Behind a cabinet's door, four live M8 studs with cable lugs need a cover that a 12 mm test finger can't pass, yet lets the fitter see the joints. 2,000 a year.

Origin at the leftmost stud, x right, y up, z out from the mounting plate.

- Studs at x 0, 40, 80 and 120, with their tips at z 70.
- 35 mm² cables, about 11 thick, leave downwards at z 55. The cover must come off without undoing them.
- Coated busbars leave upwards. The lowest turns right at y 77 and must not be touched.
- A screw head at (60, 68) stands up to z 79.
- Three current transformers sit round the busbars at x 0, 40 and 80. They are 38 across, reach from y 32 to 54 and stand up to z 68.
- Four M5 pillars, 80 tall, at x 20 and 100, y -40 and 77.
- Free room: x -30 to 140, y down to -75.
- Warm, dry air at up to about 55 °C.

The fitter must see the joints, so the guard is clear polycarbonate, 2 mm thick. That is tough enough to be bent hot and stands 55 °C easily. A steel-rule die cuts the flat blank, and three skirts are folded over a form; no mould is needed.

The face is 159 x 155 mm and rests on the pillars at z 80, clear of the studs by 10 mm and of the screw head by 1 mm. The skirts on the left, the right and below come down to 6 mm off the plate, too little for the finger.

The lower skirt has four slots, 11.5 mm wide and open at the hem, with their round tops centred at z 55. They fit closely over the cables, and the guard lifts straight off. The slots set the height of the hem: 8 mm off the plate, it and a slot's mouth would together let a 12.1 mm ball through, and so the finger. At 6 mm only the slot's 11.5 mm is left.

The right skirt stops at y 73, 4 mm short of the busbar that turns right. The top stays open for the bars, so safety there depends on their coating, and a finger test has to confirm it. On the left no bar needs the skirt to stop short, so it runs on to the face's edge at y 95. If it stopped at y 73 too, it would leave a way 15 mm wide over the transformer to the first stud's washer, 67 mm in and so within the finger's 80 mm. The longer skirt puts the washer 86 mm in. Small gaps at the corners let the skirts fold without tearing.

The part in CadQuery (millimetres):

```python
"""Touch guard. A hood over the load studs, their lugs and the busbars' bare ends, meant for IPXXB. Its slots go over the 35 mm2 cables.

The leftmost stud is at x -154, y -115 here, and z = 0 is the face's underside, 80 above the mounting plate.
"""

import cadquery as cq

CLEAR_M5 = 5.5
LOAD_FIRST = -154
LOAD_PITCH = 40
LOAD_X = [LOAD_FIRST + LOAD_PITCH * i for i in range(4)]
BETWEEN_LOADS = [x + LOAD_PITCH / 2 for x in LOAD_X[:3]]
GUARD_THICK, GUARD_Z, GUARD_SIDES, GUARD_ENDS, GUARD_PILLAR_Y = 2, 80, (-176.5, -17.5), (-175, -20), (-38, -155)
SKIRT_GAP, SKIRT_END, SKIRT_RELIEF, CABLE_SLOT, CABLE_Z = 6, -42, 3, 11.5, 55  # a gap over 7.7 would let a finger in at the slots' mouths

GUARD_SPOTS = [(x, y) for y in GUARD_PILLAR_Y for x in BETWEEN_LOADS[::2]]

(left, right), (bottom, top), hem, fold = GUARD_SIDES, GUARD_ENDS, SKIRT_GAP - GUARD_Z, 2 * GUARD_THICK
start, width, face = bottom + fold + SKIRT_RELIEF, right - left - 2 * fold, GUARD_THICK

# Side skirts, bent down from the top
sides = (
    cq.Workplane("XZ", origin=(0, top, 0))
    .moveTo(right, hem)
    .lineTo(right, face - fold)
    .tangentArcPoint((right - fold, face), relative=False)
    .lineTo(left + fold, face)
    .tangentArcPoint((left, face - fold), relative=False)
    .lineTo(left, hem)
    .lineTo(left + GUARD_THICK, hem)
    .lineTo(left + GUARD_THICK, face - fold)
    .tangentArcPoint((left + fold, face - GUARD_THICK), relative=False)
    .lineTo(right - fold, face - GUARD_THICK)
    .tangentArcPoint((right - GUARD_THICK, face - fold), relative=False)
    .lineTo(right - GUARD_THICK, hem)
    .close()
    .extrude(top - start)
)

# The right skirt stops short of the busbar that turns right; the left one runs on to the top's edge
busbar_room = (
    cq.Workplane("XY", origin=(right - fold, SKIRT_END, -GUARD_Z))
    .box(2 * fold, 2 * (top - SKIRT_END), 2 * GUARD_Z, centered=False)
)

# Top and cable-side skirt
cover = (
    cq.Workplane("YZ", origin=(left + fold, 0, 0))
    .moveTo(top, face)
    .lineTo(bottom + fold, face)
    .tangentArcPoint((bottom, face - fold), relative=False)
    .lineTo(bottom, hem)
    .lineTo(bottom + GUARD_THICK, hem)
    .lineTo(bottom + GUARD_THICK, face - fold)
    .tangentArcPoint((bottom + fold, face - GUARD_THICK), relative=False)
    .lineTo(top, face - GUARD_THICK)
    .close()
    .extrude(width)
)

cable_slots = (
    cq.Workplane("XZ", origin=(0, bottom, 0))
    .pushPoints([(x, hem) for x in LOAD_X])
    .slot2D(2 * (CABLE_Z - SKIRT_GAP) + CABLE_SLOT, CABLE_SLOT, 90)
    .extrude(-GUARD_THICK)
)
screw_holes = cq.Workplane("XY").pushPoints(GUARD_SPOTS).circle(CLEAR_M5 / 2).extrude(GUARD_THICK)

result = sides.cut(busbar_room).union(cover).cut(cable_slots).cut(screw_holes)
```
